Two soft stops end the travel of a screw-driven carriage. Customers will run it into them at full speed. Both stops are the same piece and surround the screw; sizes are from its axis and from the floor of each seat.

- Screw: 6 mm, turning, greased; it must not touch the stop
- Seats: round, 12.4 mm across, with a flat floor, to which the stop is glued
- Carriage end: the seat is 3.2 mm deep, and the stop must give up to 0.8 mm before metal meets
- Motor end: the striking face arrives 4 mm above the floor, and metal meets 0.8 mm further on; four screw heads surround the stop, their inner edges 6.25 mm from the axis
- Load: 140 N standing, plus 8 mJ at impact
- 2,000 a year

Grease rules out natural rubber, so this is nitrile, cut as a ring from 4 mm sheet. A knife tool for so simple a shape costs little.

Thickness follows from the seats. At the carriage, 4 mm of rubber in 3.2 mm of depth stands 0.8 mm proud. The same 4 mm meets the striking face at the motor end, so one piece serves both.

The ring is 12 mm outside, 0.2 mm clear of the seat all round and 0.25 mm inside the screw heads. The 8 mm bore keeps 1 mm from the turning screw.

The area is π/4 x (12² - 8²) = 63 mm², so 140 N presses with 2.2 MPa. That calls for a hard grade, 90 Shore A. I expect 300 to 700 N/mm, which gives 0.2 to 0.5 mm under the standing load. The impact itself has to be tested.

The model, in CadQuery:

```python
"""Buffer."""

import cadquery as cq

SCREW_WAY_D = 8  # through carriage, buffers and motor mount
BUFFER_D = 12
BUFFER_T = 4

result = (
    cq.Workplane("XY")
    .circle(BUFFER_D / 2)
    .circle(SCREW_WAY_D / 2)
    .extrude(BUFFER_T)
)
```
